Turning a ring locks the lid of a watertight socket. This piece is the ring's lower rim and does the pulling. Datum: sealing lip z = 0, ring axis; angles from one of the ring's two wings.

- Joins the upper ring for good at z -3, where that ring is 42.3 mm in radius. Its rebate is 40.6 mm in radius and 3 mm deep, with a 4 mm wide key at 0° and 180°.
- Must clear a hinge arm reaching radius 39, which below z -7 curves outward (4 mm radius) to an elbow at z -11, and hinge cheeks at z -14.7.
- Pulls on two housing ramps: radius 32 to 37.5, 9 mm lead, faces sloping 2.5°. After a 90° clockwise turn the contact is at about z -5.3.
- Unlocked, it enters gaps from 31° to 64.5°, and opposite.
- It must catch a lid that is slightly ajar.
- Load: up to 185 N on each side when overtightened.
- 50,000 a year.

The band slides on nylon ramps under load, and it must weld to its ring. PA6 does both if the ring is PA6 too. As a separate moulding, its inward lugs come out of a plain two-part mould.

- The bore is 39.5 mm in radius, 0.5 mm clear of the arm, and about 0.2 mm clear at the rim, where the arm curves outward. Two lugs, 22° long, reach in to radius 34.
- The lug faces follow the ramps' helix and slope, so they bear flat on them.
- Each lug starts 0.8 mm thick and rises at 20°. That nose slips behind a ramp while the lid is still ajar.
- At 185 N, with a 3.75 mm lever and a section modulus of about 23 mm³, a lug sees 30 MPa. Dry PA6 takes about 80 MPa, but damp PA6 only about 40 MPa, so a quarter is left in hand.
- A 2.5 mm tongue fits the rebate, and its tapered tip leads it in. Two slots take the keys, which set the angle and carry torque. At the rebate's own 40.6 mm radius the tongue would leave nothing to melt in the weld, so it is 40.74 mm. That alone gives 0.14 mm of interference, and an ultrasonic shear joint here needs 0.28 mm. The upper ring's designer is therefore asked to shrink the rebate by 0.14 mm, to 40.46 mm in radius.
- Eight shallow recesses mark the rim.

CAD program (FreeCAD, mm):

```python
"""Lug band."""

import FreeCAD as App
import Part
from FreeCAD import Vector
from math import asin, cos, degrees, radians, sin, sqrt, tan

WALL = 2.5
BREAK = 0.3
LIP_Z = 41.5
RAMP_R = 37.5
RAMP_Z = 39.9
RAMP_START = 22
RAMP_THIN = 2
RAMP_LEAD, RAMP_DRAFT, NOSE_T, NOSE_ANGLE = 9, 2.5, 0.8, 20  # the ramps are helical; ramps and lugs start with a sloping nose
BAND_R = 42.3
BAND_Z = -2.5
RIM_Z = -8.5
WING_R = 45
WING_ANGLE = 5
RECESS_W, RECESS_H, RECESS_DEEP = 15.5, 2.5, 0.5
RING_BORE_R = 39.5
LUG_R = 34
LUG_ANGLE = 58.5
LUG_ARC = 22
LOCK = 90
TONGUE_R = 40.6
TONGUE_H = 2.5
TONGUE_LEAD = 0.7
WELD_KEY_W = 4
FLOAT = 0.1
SEAM_Z = BAND_Z - 0.5
ORIGIN, AXIS = Vector(0, 0, 0), Vector(0, 0, 1)


def way(angle, length=1):
    return Vector(length * cos(radians(angle)), length * sin(radians(angle)), 0)


def outline(*points):
    """A closed wire through (radius, height) points in the XZ plane."""
    corners = [Vector(r, 0, z) for r, z in points]
    return Part.makePolygon(corners + corners[:1])


RAMP_ANGLE = degrees(asin(RAMP_START / RAMP_R))


def lug_track():
    """The helical room behind the right ramp. It has no end wall, so a ring turns until its gasket is tight."""
    start, arc, width, depth = RAMP_ANGLE + LUG_ARC, 170, 10, 6
    front = RAMP_Z - RAMP_THIN + RAMP_LEAD * LUG_ARC / 360
    rise = width * tan(radians(RAMP_DRAFT))
    helix = Part.makeHelix(RAMP_LEAD, RAMP_LEAD * arc / 360, LUG_R)
    section = outline((LUG_R - width, -rise), (LUG_R - width, -depth), (LUG_R + width, -depth), (LUG_R + width, rise))
    track = Part.Wire(helix).makePipeShell([section], True, True)
    track.translate(Vector(0, 0, front - RAMP_LEAD * arc / 360))
    return track.rotated(ORIGIN, AXIS, start - arc)


def bayonet_lug():
    """Drawn where it locks on a new gasket, with its face on the ramp."""
    nose = LUG_ANGLE - LUG_ARC / 2 - LOCK
    section = Part.Face(outline((LUG_R, RIM_Z), (TONGUE_R, RIM_Z), (TONGUE_R, 0), (LUG_R, 0)))
    lug = section.revolve(ORIGIN, AXIS, LUG_ARC).rotated(ORIGIN, AXIS, nose)
    lug = lug.common(lug_track().translated(Vector(0, 0, -LIP_Z)))
    above = Part.makeBox(2 * WING_R, 2 * WING_R, WING_R, Vector(-WING_R, -WING_R, 0))
    slope = way(nose - 90, tan(radians(NOSE_ANGLE))) + AXIS
    above.Placement = App.Placement(Vector(0, 0, RIM_Z + NOSE_T), App.Rotation(AXIS, slope))
    return lug.cut(above)


weld_stock = 0.14  # the ring's rebate is to have as much: 0.28 of interference melts in the ultrasonic shear joint

tongue, tip = TONGUE_R + weld_stock, SEAM_Z + TONGUE_H
band = Part.Face(outline(
    (RING_BORE_R, RIM_Z), (BAND_R - 0.1, RIM_Z), (BAND_R, SEAM_Z), (tongue, SEAM_Z), (tongue, tip - TONGUE_LEAD),
    (TONGUE_R - BREAK, tip), (RING_BORE_R + 0.1, tip))).revolve(ORIGIN, AXIS, 360)
key_w = WELD_KEY_W + 2 * FLOAT
band = band.cut(Part.makeBox(2 * WING_R, key_w, TONGUE_H, Vector(-WING_R, -key_w / 2, SEAM_Z)))

# Eight shallow recesses in the rim
floor_r, side, outside = BAND_R - RECESS_DEEP, RECESS_W / 2, BAND_R + WALL
floor_x = sqrt(floor_r**2 - side**2)
low, high = Vector(floor_x, -side, RIM_Z), Vector(floor_x, side, RIM_Z)
recess_floor = Part.Arc(low, Vector(floor_r, 0, RIM_Z), high).toShape()
recess_sides = Part.makePolygon([high, Vector(outside, side, RIM_Z), Vector(outside, -side, RIM_Z), low])
recess = Part.Face(Part.Wire([recess_floor] + recess_sides.Edges)).extrude(Vector(0, 0, RECESS_H))
for i in range(8):
    band = band.cut(recess.rotated(ORIGIN, AXIS, i * 45))

lug = bayonet_lug()
lugs = [lug.rotated(ORIGIN, AXIS, LOCK - WING_ANGLE + turn) for turn in (0, 180)]
band = band.multiFuse(lugs).removeSplitter()

result = band
Part.show(result)
```
